Inside a robot's tilting wrist, torque of up to 220 N m has to turn a right angle at 1:1 into the tool spindle, whose mitre gear has 20 teeth of module 3. From the point where the two axes cross, this part's two 25×47×15 tapered roller bearings occupy 36 to 70 mm with a 4 mm spacer between them, and a driving wheel with a 40 mm hub, a 24.96 mm bore that is pressed onto 25 mm, and an 8×7×14 key sits at 71 to 88 mm and must be held endways. It enters through a 66 mm bore and runs in oil; the shop makes 1,000 a year and has no bevel gear generator.

The first bearing starts 1 mm behind the mitre gear's head, which is room for a shim but not for a hub and pin. So gear and shaft are one piece, turned from 16MnCr5.

- The 20 straight teeth are milled, since nothing here generates bevels. Their head ends 35 mm from the crossing point and is topped at 62.5 mm across, which passes the 66 mm bore.
- At mid-face the teeth carry about 220 / 0.0255 = 8.6 kN, so they are case-hardened.
- Behind the teeth the shaft is a plain 25 mm to its end. Bearings and spacer slide on from one side, the wheel is pressed on after them, and one grinding pass makes every seat. The grinding wheel can't reach into a sharp corner at the head, and the shim would ride on what is left there. So that corner has an undercut to DIN 509, F 0.6 × 0.3: 2.5 mm wide and 0.3 mm deep in the shaft, and 0.2 mm deep in the head's face too, so that its 0.6 mm radius stays clear of the shim's square edge. It takes the first 1.5 mm of the 15 mm under the first bearing.
- The keyseat is centred at 79 mm, under the wheel. Alone, the key would bear 220 / 0.0125 = 17.6 kN on 6 × 3 mm of straight flank, about 980 MPa, which would crush it. The wheel's 0.04 mm press gives about 100 MPa under its hub and holds some 200 N m at a friction of 0.12, or 160 N m if the keyway costs a fifth. That leaves the key 60 N m, at about 270 MPa.
- The shaft stops at 87.5 mm, 0.5 mm short of the wheel's face. An M10 screw in its end can therefore clamp the whole stack.

CAD program (build123d, mm):

```python
"""Cross shaft."""

import math
from collections import namedtuple
from build123d import *

Holes = namedtuple("Holes", "way level spots d depth kind through", defaults=("drill", False))
Bore = namedtuple("Bore", "way level spots d depth cored over fit", defaults=(0, 0, False))
Pocket = namedtuple("Pocket", "way level spots size depth over turn", defaults=(0, 0))
Facing = namedtuple("Facing", "way level spots size over")
Groove = namedtuple("Groove", "way level spots size width depth")
Round = namedtuple("Round", "outer inner teeth fillets", defaults=((), None, ()))
Key = namedtuple("Key", "width height length sunk")


def polar(radius, angle, centre=(0, 0)):
    return (centre[0] + radius * math.cos(math.radians(angle)), centre[1] + radius * math.sin(math.radians(angle)))


def box(a0, a1, b0, b1, radius):
    """Corners of a rounded rectangle."""
    return [(a0, b0, radius), (a1, b0, radius), (a1, b1, radius), (a0, b1, radius)]


def inset(corners, by):
    """The same anticlockwise corners, moved inward."""
    moved = []
    for before, here, after in zip(corners[-1:] + corners[:-1], corners, corners[1:] + corners[:1]):
        a, b = (Vector(p[1] - q[1], q[0] - p[0]).normalized() for p, q in ((before, here), (here, after)))
        shift = (a + b) * (by / (1 + a.dot(b)))
        moved.append((here[0] + shift.X, here[1] + shift.Y, here[2] and max(here[2] - by, 4)))
    return moved


def length_of(steps):
    return round(sum(step[1] for step in steps), 3)


def key_seats(d, key, heights):
    """Closed keyseats on the +x side of a shaft."""
    return Pocket("+X", d / 2, [(0, z) for z in heights], (key.width, key.length, key.width / 2 - 0.01), key.sunk)


CENTRE = (0, 0)
LEAD_IN = 0.5
PITCH = {3: 0.5, 4: 0.7, 6: 1, 6.35: 0.907, 8: 1.25, 9.525: 1.058, 10: 1.5, 12: 1.75, 14: 1.5, 16: 2, 20: 1.5, 23: 1, 30: 1.5}
LARGE_KEY = Key(8, 7, 14, 4)
MITRE_MODULE, MITRE_TEETH, MITRE_FRONT, MITRE_BACK, MITRE_THIN = 3, 20, 21, 35, 0.01
MITRE_CONE = MITRE_MODULE * MITRE_TEETH / math.sqrt(2)
MITRE_LAND = 62.5  # the teeth are topped like those of the tool spindle's gear, which has to pass through the cup of the spindle's front bearing
CROSS_SHAFT = Round([(25, 52.5)])
# DIN 509 F 0.6 x 0.3, where the grinding wheel runs out: what each corner adds to the shaft's diameter, its z from the head's face, and its rounding
UNDERCUT = [(3.6, 0), (0.8, -0.2), (-0.6, -0.2, 0.6), (-0.6, 1.4), (0, 2.5)]
CROSS_KEYS, CROSS_END_SCREW = key_seats(25, LARGE_KEY, [79]), Holes("+Z", MITRE_BACK + length_of(CROSS_SHAFT.outer), [CENTRE], 10, 21, "tap")


def seat(way, level, spot=CENTRE, turn=0):
    """The place on a face: z points out along way, and x is turned from the first of the other two axes toward the second."""
    along = "XYZ".index(way[1])
    first, second = (Vector(*(float(k == n) for k in range(3))) for n in range(3) if n != along)
    normal = Vector(*(float(k == along) for k in range(3)))
    x, y = polar(1, turn)
    return Plane(normal * level + first * spot[0] + second * spot[1], first * x + second * y, normal * sign(way)).location


def sign(way):
    return 1 if way[0] == "+" else -1


def seats(feature, lift=0):
    """The places of what sits in a feature's holes, lift above their face."""
    return [seat(feature.way, feature.level + sign(feature.way) * lift, spot, feature.turn if isinstance(feature, Pocket) else 0) for spot in feature.spots]


def rounded(corners):
    """For each corner (x, y, radius): the start, middle and end of its arc."""
    arcs = []
    for before, here, after in zip(corners[-1:] + corners[:-1], corners, corners[1:] + corners[:1]):
        tip = Vector(*here[:2])
        a, b = ((Vector(*other[:2]) - tip).normalized() for other in (before, after))
        half = math.acos(a.dot(b)) / 2 if here[2] else 1
        leg = here[2] / math.tan(half)
        arcs.append((tip + a * leg, tip + (a + b).normalized() * (here[2] / math.sin(half) - here[2]) if here[2] else tip, tip + b * leg))
    return arcs


def outline(corners):
    """The face inside rounded corners; a number gives a disc of that diameter."""
    if not isinstance(corners, list):
        return Face(Wire.make_circle(corners / 2))
    arcs, edges = rounded(corners), []
    for corner, arc, following in zip(corners, arcs, arcs[1:] + arcs[:1]):
        if corner[2]:
            edges.append(Edge.make_three_point_arc(*arc))
        edges.append(Edge.make_line(arc[2], following[0]))
    return Face(Wire(edges))


def revolved(corners):
    """Corners (radius, z, rounding) turned about z."""
    return Solid.revolve(Plane.XZ * outline(corners), 360, Axis.Z)


def prism(corners, low, high):
    return Solid.extrude(Pos(0, 0, low) * outline(corners), (0, 0, high - low))


def drilled_depth(holes):
    """How deep the drill's full diameter goes."""
    extra = {"tap": 3 * PITCH.get(holes.d, 0), "port": 4, "ream": 1}.get(holes.kind, 0)
    return holes.depth + (1 if holes.through else extra)


def cutter(cut):
    """What one machined feature takes away, below and above its face at z = 0."""
    if isinstance(cut, Holes):
        r, deep = cut.d / 2, drilled_depth(cut)
        if cut.kind in ("tap", "port") and not cut.through:
            core = r - PITCH[cut.d] / 2
            return revolved([(0, -deep, 0), (core, -deep, 0), (core, -cut.depth, 0), (r, -cut.depth, 0), (r, 0, 0), (0, 0, 0)])
        if cut.kind == "seat":
            return revolved([(0, -deep - 0.6 * r, 0), (r, -deep, 0), (r, 0, 0), (0, 0, 0)])
        return prism(cut.d, -deep if cut.through else -cut.depth, 0)
    if isinstance(cut, Bore):
        r = cut.d / 2
        if cut.fit:
            return revolved([(0, -cut.depth, 0), (r, -cut.depth, 0), (r, -LEAD_IN, 0), (r + LEAD_IN, 0, 0), (0, 0, 0)])
        return prism(cut.d, -cut.depth, cut.over + 0.5)
    w, h = cut.size[0] / 2, cut.size[1] / 2
    if isinstance(cut, Facing):
        return prism(box(-w, w, -h, h, 0), 0, cut.over + 0.5)
    path = box(-w, w, -h, h, cut.size[2])
    if isinstance(cut, Groove) and w == h == cut.size[2]:
        return prism(2 * w + cut.width, -cut.depth, 0) - prism(2 * w - cut.width, -cut.depth, 0)
    if isinstance(cut, Groove):
        return prism(inset(path, -cut.width / 2), -cut.depth, 0) - prism(inset(path, cut.width / 2), -cut.depth, 0)
    return prism(path, -cut.depth, cut.over + 0.5)


def machine(*cuts):
    """Takes the features out of the part that is being built."""
    for holes in (False, True):
        tools = [place * tool for cut in cuts if isinstance(cut, Holes) == holes for tool in [cutter(cut)] for place in seats(cut)]
        if tools:
            add(tools, mode=Mode.SUBTRACT)


def contour(steps, inside=False, sharp=None):
    """(diameter, z) along a round piece's steps, with a lead-in on each standing edge but those of step sharp."""
    points, z, way = [], 0, -1 if inside else 1
    for k, (d, length, *taper) in enumerate(steps):
        end = taper[0] if taper else d
        before = steps[k - 1][-1 if len(steps[k - 1]) > 2 else 0] if k else None
        after = steps[k + 1][0] if k + 1 < len(steps) else None
        first, last = (sharp not in (k, n) and not taper and d > 5 and length > 2 * LEAD_IN and (other is None or way * (d - other) > 3 * LEAD_IN)
                       for n, other in ((k - 1, before), (k + 1, after)))
        points += [(d - 2 * way * LEAD_IN, z), (d, z + LEAD_IN)] if first else [(d, z)]
        z = round(z + length, 3)
        points += [(end, z - LEAD_IN), (end - 2 * way * LEAD_IN, z)] if last else [(end, z)]
    return [p for p, q in zip(points, points[1:] + [None]) if p != q]


def half_tooth(module, count, shift, thin, radius):
    """Half the angle that an involute tooth spans at a radius, in radians."""
    pitch, pressure = module * count / 2, math.radians(20)
    here = math.acos(min(1, pitch * math.cos(pressure) / radius))
    thickness = module * (math.pi / 2 + 2 * shift * math.tan(pressure)) - thin
    return thickness / (2 * pitch) + math.tan(pressure) - pressure - math.tan(here) + here


def on_back_cone(height, across=0):
    """A point at the large end of the mitre gear's teeth, height above the pitch cone. The cone's apex is the origin."""
    return Vector((MITRE_CONE + height) / math.sqrt(2), across, (MITRE_CONE - height) / math.sqrt(2))


def mitre_flank():
    """Points up one flank of the gap that lies on +x, at the large end."""
    count, points = MITRE_TEETH * math.sqrt(2), []
    for height in (-1.2, -0.8, -0.6, -0.35, -0.1, 0.2, 0.5, 0.85, 1.2):
        radius = MITRE_CONE + height * MITRE_MODULE
        angle = math.pi / count - half_tooth(MITRE_MODULE, count, 0, MITRE_THIN, radius)
        points.append(on_back_cone(radius * math.cos(angle) - MITRE_CONE, radius * math.sin(angle)))
    return points


def mitre_blank(hub):
    """The outer and inner contour, from the front face to the end of the hub. A third number rounds a corner."""
    tip, heel = on_back_cone(MITRE_MODULE), on_back_cone(MITRE_CONE - MITRE_BACK * math.sqrt(2))
    behind = [*[(hub.outer[0][0] + more, *rest) for more, *rest in UNDERCUT], *contour(hub.outer)[2:]]
    land = [(MITRE_LAND, round(z, 2)) for z in (tip.Z * MITRE_LAND / 2 / tip.X, tip.Z + tip.X - MITRE_LAND / 2)]
    return ([(2 * tip.X * MITRE_FRONT / tip.Z, MITRE_FRONT), *land, (2 * heel.X, MITRE_BACK), *[(d, MITRE_BACK + z, *rounding) for d, z, *rounding in behind]],
            [(d, MITRE_FRONT + z) for d, z in contour(hub.inner, inside=True)])


def mitre_gear(hub, *cuts):
    flank, (outer, inner) = mitre_flank(), mitre_blank(hub)
    section = flank + [Vector(p.X, -p.Y, p.Z) for p in flank[::-1]]
    gap = Solid.make_loft([Wire.make_polygon([p * size for p in section]) for size in (0.6, 1.05)], True)
    with BuildPart() as wheel:
        add(revolved([(d / 2, z, sum(rounding)) for d, z, *rounding in outer + (inner[::-1] or [(0, outer[-1][1]), (0, MITRE_FRONT)])]))
        machine(*cuts)
        with PolarLocations(0, MITRE_TEETH, 180 / MITRE_TEETH):
            add(gap, mode=Mode.SUBTRACT)
    return wheel.part


result = mitre_gear(CROSS_SHAFT, CROSS_KEYS, CROSS_END_SCREW)
```
